Ultrasound of 40 kHz leaves and enters an outdoor station through this part. Measure from the middle of its opening, at the housing's top face, z up, in mm.
- The opening is 68.3 × 179.3, R8.15, in a wall 5 thick.
- 380 microphones listen from below, at 4.2 pitch in 16 columns and 24 rows without the corners, centred at y -38.5.
- 32 emitter cans of 10 diameter reach up to z 1.3. They stand in seven rows 10 apart, of five and four by turns, at 12 pitch, centred at y 52.5.
- Both boards' upper faces lie at z -5.7. Foam on them seals best at 2 thick.
- A 0.1 membrane and a 0.5 cloth go on top, and the whole should end level with a landing pad at z 3.
- Room on the housing: 85 × 195.
- Sun and rain. Yearly need: 200.

The heights settle the section. The pad's 3 mm less 0.6 mm for membrane and cloth leaves a plate of 2.4 mm. The spigot reaches down 5.7 - 2 = 3.7 mm, so that the foam is squeezed to its best thickness.

I mill it from dark ASA plate, which stands sunlight, with the spigot up. The spigot is 68 × 179 mm, 0.15 mm clear on each side, and a 0.4 mm chamfer leads it in. The plate is 75 × 190 mm, which leaves a gluing flange 3.5 mm wide along the sides and 5.5 mm at the ends.

Each microphone has its own 2 mm hole, with 2.2 mm of plastic to the next. The emitters stand in 10.5 mm bores, 0.25 mm clear all round. The thinnest web, between cans of neighbouring rows, is √(6² + 10²) - 10.5 = 1.2 mm. With the cans' tops at z 1.3, they stay 1.1 mm below the membrane.

The model, in CadQuery:

```python
"""Sonar window."""

import cadquery as cq

WINDOW_W, WINDOW_L, WINDOW_R, WINDOW_T, WINDOW_AT = 75, 190, 8, 2.4, (100.5, -2.5)
SPIGOT_W = 68
SPIGOT_L = 179
SPIGOT_H = 3.7
LEAD_IN = 0.4
MIC_PITCH, MIC_COLUMNS, MIC_ROWS, MIC_ARRAY_Y = 4.2, 16, 24, -41  # under half a wavelength at 40 kHz
SOUND_HOLE = 2
MIC_CELLS = [(i, j) for j in range(MIC_ROWS) for i in range(MIC_COLUMNS) if 0 < i < MIC_COLUMNS - 1 or 0 < j < MIC_ROWS - 1]
MICS = [((i - (MIC_COLUMNS - 1) / 2) * MIC_PITCH, (j - (MIC_ROWS - 1) / 2) * MIC_PITCH) for i, j in MIC_CELLS]  # 380
EMITTER_PITCH, EMITTER_ROW_PITCH, EMITTER_ARRAY_Y, EMITTER_BORE = 12, 10, 50, 10.5
EMITTER_ROWS = [5, 4, 5, 4, 5, 4, 5]
EMITTERS = [((i - (n - 1) / 2) * EMITTER_PITCH, (j - len(EMITTER_ROWS) // 2) * EMITTER_ROW_PITCH)
            for j, n in enumerate(EMITTER_ROWS) for i in range(n)]  # 32


spigot = (
    cq.Workplane("XY")
    .rect(SPIGOT_W, SPIGOT_L)
    .extrude(-SPIGOT_H)
    .edges("|Z")
    .fillet(WINDOW_R)
    .faces("<Z")
    .edges()
    .chamfer(LEAD_IN)
)

window = (
    cq.Workplane("XY")
    .rect(WINDOW_W, WINDOW_L)
    .extrude(WINDOW_T)
    .edges("|Z")
    .fillet(WINDOW_R)
    .union(spigot)
    .faces(">Z")
    .workplane(origin=(0, EMITTER_ARRAY_Y - WINDOW_AT[1], WINDOW_T))
    .pushPoints(EMITTERS)
    .hole(EMITTER_BORE)
    .faces(">Z")
    .workplane(origin=(0, MIC_ARRAY_Y - WINDOW_AT[1], WINDOW_T))
    .pushPoints(MICS)
    .hole(SOUND_HOLE)
)

result = window
```
